Two of these are needed a year, stacked and glued, to hold one arm servo of an indoor cardboard robot. Take the servo's output axis as datum, with u along the body and v across it. The body is 23.2 mm long and 12.2 mm wide, with its middle at u = 5.5 mm. Its tabs span 32 mm and rest on the front of the stack. The stack is glued on a flat land that covers v from -26 to -6.5 mm and is 34 mm long, centred on the body. The servo must slide in and out from the +v side with its horn off, and it can stall at 0.17 N·m when a child holds the arm.

Sliding in from one side calls for an open fork. Each piece is 2 mm card, cut by laser; the pair makes 4 mm.

The seat is 24 × 13 mm, 0.8 mm larger than the servo both ways, and the hot-melt takes up the difference. Prongs 5 mm wide run out to v = 4 mm on either side, so most of each tab has card under it. Their inner tips are bevelled to lead the body in.

The stall torque acts on the tabs as a couple about 28 mm apart: 0.17 / 0.028 = 6 N each. On some 35 mm² of glued tab that is under 0.2 MPa. The root is flush with three edges of the land, which uses all of its 34 × 19.5 mm for glue and lets the builder align the pieces by touch.

The part in CadQuery (millimetres):

```python
"""Shoulder bracket. Two of these, stacked, form the fork for the right arm's servo, flush with three edges of the land that they are glued on"""

import cadquery as cq

BOARD = 2  # thickness of the card
LEAD_IN = 1  # bevel at the mouth of the fork
SERVO_LENGTH, SERVO_WIDTH = 23.2, 12.2
SERVO_MIDDLE = (SERVO_LENGTH - SERVO_WIDTH) / 2
FORK_WIDTH, FORK_ROOT, FORK_TIP, FORK_PLAY = 34, 26, 4, 0.8

mouth = SERVO_LENGTH + FORK_PLAY

bracket = (
    cq.Workplane("XY", origin=(SERVO_MIDDLE, 0, 0))
    .moveTo(0, (FORK_TIP - FORK_ROOT) / 2)
    .rect(FORK_WIDTH, FORK_ROOT + FORK_TIP)
    .extrude(BOARD)
    .moveTo(0, 0)
    .rect(mouth, SERVO_WIDTH + FORK_PLAY)
    .cutBlind(BOARD)
    .pushPoints([(-mouth / 2, FORK_TIP), (mouth / 2, FORK_TIP)])
    .polygon(4, 2 * LEAD_IN)
    .cutBlind(BOARD)
)

result = bracket
```
